- Holds four round wells upright in a row while probes dip into them.
- Stands on the flat floor of a PVC pan and must not shift or trap leaks beneath it.
- Datum: the rear well's axis and the pan floor. The other axes follow at 57 mm pitch toward the front.
- Wells: 50 mm across, 60 mm high, feet 4 mm above the floor.
- The second and fourth wells have a hose barb on their left. The barbs' collars are 8 mm (axis 20 mm above the floor) and 14 mm (axis 21 mm above it). The second well has one more barb above its first, with a 14 mm collar and its axis 44 mm above the floor.
- A tug on a hose must neither turn nor lift these two wells, yet they come out by hand for cleaning. The other two just lift out.
- Room: 30 mm to the right of the row's axis, 38 mm to the left, 48 mm behind the first axis, 60 mm in front of the last.
- Water and pH buffer. 30 a year.

The wells' pitch and the room beside them leave a narrow block: 58 mm wide, 249 mm long and 25 mm high. I rout it from PVC sheet, which can be cemented to the pan all round.

Four pockets of 50.4 mm take the wells with 0.2 mm all round. They are 21 mm deep, a third of a well's height, and leave a 4 mm floor. Webs of 6.6 mm remain between them.

At the two plumbed wells a slot, open at the top, lets the barb's collar drop in. The slots are 8.4 and 14.4 mm wide, so the barb itself keys the well against turning.

Against lifting, an M3 thumbscrew presses on each of these wells from the left. Its hole lies 14 mm in front of the well's axis. There the wall is 8 mm thick, where on the axis it has only 3.8 mm, and the screw misses the barb.

CAD program (CadQuery, mm):

```python
"""Well holder. Each plumbed well is keyed by its barb in a slot, and clamped by a thumbscrew.

The solid's origin is the middle of its underside, on the pan floor and 85.5 in front of the rear well's axis; +y points to the rear.
The places and heights below are the whole station's, in which the pan floor lies at z = 58 (PAN_TOP).
Only INLET_H and DRAIN_H count from the wells' feet, at z = 62 (WELL_Z).
"""

import math
import cadquery as cq

LEAD_IN = 0.3
BAR_Z = (20, 50)
BASE_T = 6
BASE_TOP = BAR_Z[1] + BASE_T
PAN_T = 2
PAN_TOP = BASE_TOP + PAN_T
ROW_PITCH = 57
PROBE_X, PROBE_Y = 185, 380
WELL_Y = [PROBE_Y - k * ROW_PITCH for k in range(4)]  # parking pot, rinse well, buffer pot, drain well
WELL_D = 50
WELL_Z = 62
WELL_HOLDER, WELL_HOLDER_R, WELL_PLAY, WELL_SCREW_AT = (58, 249, 25), 4, 0.4, (14, 79)  # thumbscrew: in front of the axis, height
INLET_H = 16
DRAIN_H = 17
INLET_SPIGOT, DRAIN_SPIGOT = (6, 2), (12, 8)  # shank, bore
THUMBSCREW = (3, 10)

WELL_HOLDER_SEAT = (PROBE_X, (WELL_Y[0] + WELL_Y[-1]) / 2, PAN_TOP)
WELL_SCREW_X = PROBE_X - math.sqrt((WELL_D / 2) ** 2 - (WELL_SCREW_AT[0] - THUMBSCREW[0] / 2) ** 2)  # where its tip meets the well
WELL_SCREW_SEATS = [(WELL_SCREW_X, y - WELL_SCREW_AT[0], WELL_SCREW_AT[1]) for y in WELL_Y[1::2]]
WELL_KEYS = [(y, spigot[0] + 2 + WELL_PLAY, WELL_Z + h) for y, spigot, h in zip(WELL_Y[1::2], (INLET_SPIGOT, DRAIN_SPIGOT), (INLET_H, DRAIN_H))]  # slots for the barbs' collars: place, width, axis


(seat_x, seat_y, seat_z), (width, length, height) = WELL_HOLDER_SEAT, WELL_HOLDER
holder = (
    cq.Workplane("XY")
    .box(width, length, height, centered=(True, True, False))
    .edges("|Z")
    .fillet(WELL_HOLDER_R)
)

# Holes with a lead-in
holder = (
    holder.faces(">Z")
    .workplane(origin=(0, 0, height))
    .pushPoints([(0, y - seat_y) for y in WELL_Y])
    .circle((WELL_D + WELL_PLAY) / 2)
    .cutBlind(-(PAN_TOP + height - WELL_Z))
    .faces(">Z")
    .edges(cq.selectors.RadiusNthSelector(-1))
    .chamfer(LEAD_IN)
)

for y, across, z in WELL_KEYS:
    bottom = z - across / 2 - seat_z
    slot = (
        cq.Workplane("XY")
        .box(width / 2, across, height - bottom, centered=(False, True, False))
        .translate((-width / 2, y - seat_y, bottom))
    )
    holder = holder.cut(slot)

screws = (
    cq.Workplane("YZ", origin=(WELL_SCREW_X - seat_x, 0, 0))
    .pushPoints([(y - seat_y, z - seat_z) for _, y, z in WELL_SCREW_SEATS])
    .circle(THUMBSCREW[0] / 2)
    .extrude(THUMBSCREW[1], both=True)
)
holder = holder.cut(screws)

result = holder
```
